The oil room of a pump crankcase is open at the back, and this cover closes it. The opening is up to 120 mm wide and 100 mm high with 12 mm corners, in a machined face of 148 × 120 mm. From the centre of that face, M6 screws enter at 66 mm to each side and 52 mm up and down. The cover carries a G1/2 oil sight glass with a 26 mm hexagon at the centre and a G1/4 drain plug 40 mm below it; the room's floor is 50 mm below. Warm oil splashes inside at no more than air pressure, and rain and road dirt reach the outside. We need 1,000 a year, each able to come off and seal again.

With no pressure behind it, the cover mainly has to stay flat enough to squeeze a seal between four corner screws. It is sand cast in aluminium A356 with a 10 mm plate, then faced, grooved, drilled and powder coated.

A groove 3.4 mm wide and 1.9 mm deep holds a 2.5 mm O-ring, which can be used again after the cover has been off. The ring runs round the opening and passes inside the screws, so the screw holes need no seals.

Six upright fins stand 7 mm above the plate. They stiffen it from top to bottom and give the warm oil more surface to cool through. The middle pair is far enough apart to clear the sight glass.

Both threaded ports have bosses that bring the metal to 13 mm, for thread length. The screw heads sit in 2 mm counterbores with 8 mm of metal below.

The model, in FreeCAD:

```python
"""Rear cover."""

import math

import FreeCAD as App
import Part
from FreeCAD import Vector

G14 = (13.157, 1.337, 11.8)
G12 = (20.955, 1.814, 19)
RIM_X = 74
RIM_Z = 60
LID_T, LID_RIB, LID_SEAT, LID_BOSS, LID_STOCK, LID_SCREWS = 10, 7, 8, 13, 2, [(i * 66, j * 52) for i in (-1, 1) for j in (-1, 1)]
LID_FINS, FIN_OVER = [i * (24 + 14 * k) for i in (-1, 1) for k in range(3)], 2.5
LID_GROOVE, GROOVE_W, GROOVE_H, LID_PORTS = (128, 108, 16), 3.4, 1.9, [(G12, 0), (G14, -40)]


def rounded(width, height, r, z=0):
    """A rectangle with round corners."""
    x, y = width / 2 - r, height / 2 - r
    centers = [(x, y), (-x, y), (-x, -y), (x, -y)]
    arcs = [
        Part.makeCircle(r, Vector(cx, cy, z), Vector(0, 0, 1), 90 * i, 90 * (i + 1))
        for i, (cx, cy) in enumerate(centers)
    ]
    edges = []
    for arc, following in zip(arcs, arcs[1:] + arcs[:1]):
        start = arc.valueAt(arc.LastParameter)
        end = following.valueAt(following.FirstParameter)
        edges += [arc, Part.makeLine(start, end)]
    return Part.Wire(edges)


def drafted(x, width, length, height, r, edge, draft):
    """A box that stands on the stock's lower face and is drafted upward; r rounds its upright corners, edge its top."""
    inset = height * math.tan(math.radians(draft))
    bottom = rounded(width, length, r)
    top = rounded(width - 2 * inset, length - 2 * inset, r - inset, height)
    body = Part.makeLoft([bottom, top], True, True)
    top_face = max(body.Faces, key=lambda f: f.CenterOfMass.z)
    return body.makeFillet(edge, top_face.Edges).translated(Vector(x, 0, -LID_STOCK))


def is_fin_root(edge, x):
    """Whether the edge is one where the flanks of the fin at x meet the cover."""
    center = edge.CenterOfMass
    return 2 < abs(center.x - x) < 4.1 and -LID_STOCK + 0.1 < center.z < LID_T + 0.1


def lid_casting():
    """The finned rear cover with its stock."""
    lid = drafted(0, 2 * RIM_X, 2 * RIM_Z, LID_T + LID_STOCK, 8, 2, 2)
    for x in LID_FINS:
        fin = drafted(x, 8, 2 * (RIM_Z + FIN_OVER), LID_STOCK + LID_T + LID_RIB, 3.5, 1.5, 3)
        lid = lid.fuse(fin).removeSplitter()
        lid = lid.makeFillet(2, [e for e in lid.Edges if is_fin_root(e, x)])
    for thread, y in LID_PORTS:
        boss = Part.makeCone(
            (thread[0] + 9) / 2,
            (thread[0] + 8) / 2,
            LID_BOSS + LID_STOCK - (LID_T - 1),
            Vector(0, y, LID_T - 1),
        )
        lid = lid.fuse(boss).removeSplitter()
        foot = Vector(0, y, LID_T)
        root = min(lid.Edges, key=lambda e: (e.CenterOfMass - foot).Length)
        lid = lid.makeFillet(2, [root])
    return lid


def cbore_hole(x, y, z, diameter, cbore_diameter, cbore_depth):
    """The cutter of a counterbored through hole that goes down from z."""
    hole = Part.makeCylinder(diameter / 2, z + 1, Vector(x, y, -1))
    cbore = Part.makeCylinder(cbore_diameter / 2, cbore_depth, Vector(x, y, z - cbore_depth))
    return hole.fuse(cbore)


# The joint face is at z = 0
stock = Part.makeBox(200, 200, 10, Vector(-100, -100, -10))
lid = lid_casting().cut(stock)

groove = Part.Face(
    rounded(*[s + GROOVE_W for s in LID_GROOVE[:2]], LID_GROOVE[2] + GROOVE_W / 2)
).extrude(Vector(0, 0, GROOVE_H))
island = Part.Face(
    rounded(*[s - GROOVE_W for s in LID_GROOVE[:2]], LID_GROOVE[2] - GROOVE_W / 2)
).extrude(Vector(0, 0, GROOVE_H))
lid = lid.cut(groove.cut(island))

for x, y in LID_SCREWS:
    lid = lid.cut(cbore_hole(x, y, LID_T, 6.6, 12, LID_T - LID_SEAT))
for thread, y in LID_PORTS:
    lid = lid.cut(cbore_hole(0, y, LID_BOSS + LID_STOCK, thread[0], thread[0] + 9, LID_STOCK))

result = lid
Part.show(result)
```
